Please design the receiver for finished discs. They are 120 mm across with a 15 mm hole, weigh 16 g and pile up at 1.35 mm pitch. They slide out of a machine over a lip 65 mm above the desk, moving down at 22°, and should come to lie flat, one on another. The recorded band, from 44 to 116 mm across, must not rest on anything.

The receiver stands loose on a 4 mm mat, its near edge about 28 mm ahead of the lip. Its rim has to stay at least 12 mm under the lip so that a disc clears it: over those 28 mm the disc comes down by 28 × tan 22° = 11.3 mm. It should hold 25 discs or more, and a clerk should see from the desk how full it is. It is lifted and emptied by hand many times a day. Yearly need: 3,000.

Seeing the pile and surviving many hands suggest clear polypropylene. One round cup, moulded with a 1.2 mm wall, is enough.

The rim is 46 mm high, so on its mat it stands 50 mm over the desk, 15 mm under the lip. The mouth is 125.6 mm wide inside, to catch a disc that arrives a little off line. The wall draws in by 1.3° toward the floor, which guides the pile toward the middle and lets the cup leave its mould.

In the middle the floor rises to a hub about 37 mm across. The lowest disc lies on it inside the 44 mm limit, with its recorded band 2.8 mm over the floor. From the hub's top at 4 mm to the rim there is room for 42 / 1.35 = 31 discs.

The model, in build123d:

```python
"""Bin."""

from math import radians, tan
from build123d import *

BIN_D = 128
BIN_H = 46
BIN_WALL = 1.2
BIN_HUB = (38, 4)


def slope(angle):
    return tan(radians(angle))


def outline(points, radius=0):
    """A closed outline through points; a third number rounds that corner."""
    with BuildSketch() as sketch:
        with BuildLine():
            Polyline(*[p[:2] for p in points], close=True)
        make_face()
        for p in points:
            if r := p[2] if len(p) > 2 else radius:
                fillet(sketch.vertices().sort_by_distance((*p[:2], 0))[0], r)
    return sketch.face()


def turned(points, mode=Mode.ADD):
    """Revolves a half section (r, z) about z."""
    return revolve(Plane.XZ * outline(points), Axis.Z, mode=mode)


def bin_section(inset):
    r, (hub_d, hub_h) = BIN_D / 2 - inset, BIN_HUB
    return [(0, hub_h - BIN_WALL + inset), (hub_d / 2 - 1 + inset * 0.6, hub_h - BIN_WALL + inset), (hub_d / 2 + 1 + inset * 0.6, inset), (r - BIN_H * slope(1.3), inset, 2.4 - inset), (r, BIN_H)]


with BuildPart() as cup:
    turned(bin_section(0) + bin_section(BIN_WALL)[::-1])

result = cup.part
```
